Along a carrier's flank runs a soft, pressure-sensitive bumper. It needs a straight holder that it can be pushed into and pulled out of when damaged.

The bumper is 28 high, from 40 to 68 above the floor. Its back lies 10 outside the edge of the carrier's floor plate. A root stands on that back: a neck 13.6 high and 2 long, then a head 19.6 high and 6 deep.

The floor plate is 8 thick, from 40 to 48, with M5 threads 10 in from its edge at -300, 0 and 300 along the holder. Other equipment starts 22 in from the edge. Along the flank, the bumper ends 125 from the carrier's middle and the corner holder begins at 810. Pushes come square onto the bumper. Four to a carrier make 800 a year.

A constant section with a narrow mouth is extrusion work. At 2.7 m a carrier, some 550 m a year go through one simple die. The alloy is 6063-T6, left bare.

The section is a C, 10 deep and 24 high with 2 mm walls. Inside it is 20 high and 6 deep, and the mouth is 14, so head and neck each have 0.4 of play and the rubber snaps in.

A foot, 20 wide and 3 thick, lies on the floor plate. The C's back hangs past it and bears on the plate's edge, so a push goes into the plate and doesn't shear the screws. Its middle, at 54, is 6 above the plate's top, so it also tips the foot about its inner end, 10 behind the screws. They hold that with a pull of about 6 / 10 of the push: 600 N for a push of 1 kN, which is little even for one M5 screw.

Each piece is sawn to 684, which fills the flank from 125 to 809 and leaves 1 to the corner. Three 5.5 holes are drilled in a jig.

The part in OpenSCAD (millimetres):

```openscad
// Side rail.

$fn = 96;

LENGTH = 1900;
CLEARANCE = 40;
CORNER_R = 90;
CORNER_Y = LENGTH / 2 - CORNER_R;
CLEAR_HOLE = 5.5; // M5
EDGE_H = 28;
EDGE_GAP = 250;
RAIL_D = 10;
RAIL_H = 24;
RAIL_WALL = 2;
RAIL_MOUTH = 14;
RAIL_FOOT = 20;
RAIL_FOOT_T = 3;
RAIL_LEG = 50;
RAIL_GAP = 1;
SIDE_RAIL = CORNER_Y - RAIL_LEG - RAIL_GAP - EDGE_GAP / 2;
SIDE_RAIL_HOLES = [-300, 0, 300];
FLOOR_T = 8;
FLOOR_Z = CLEARANCE + FLOOR_T;
eps = 0.01;

// An extruded C for the safety edge, with a foot that lies on the floor plate, whose edge is x = 0.
module rail_section() {
    mid = CLEARANCE + EDGE_H / 2;
    difference() {
        translate([RAIL_D / 2, mid])
            offset(r = 1) offset(delta = -1)
                square([RAIL_D, RAIL_H], center = true);
        translate([RAIL_D / 2, mid])
            square([RAIL_D - 2 * RAIL_WALL, RAIL_H - 2 * RAIL_WALL], center = true);
        translate([RAIL_D, mid])
            square([RAIL_D, RAIL_MOUTH], center = true);
    }
    // the foot runs into the wall of the C
    translate([-RAIL_FOOT, FLOOR_Z])
        square([RAIL_FOOT + RAIL_WALL / 2, RAIL_FOOT_T]);
}

module rail(length, at) {
    difference() {
        rotate([90, 0, 0])
            linear_extrude(height = length, center = true)
                rail_section();
        for (y = at)
            translate([-RAIL_FOOT / 2, y, FLOOR_Z - eps])
                cylinder(d = CLEAR_HOLE, h = RAIL_FOOT_T + 2 * eps);
    }
}

rail(SIDE_RAIL, SIDE_RAIL_HOLES);
```
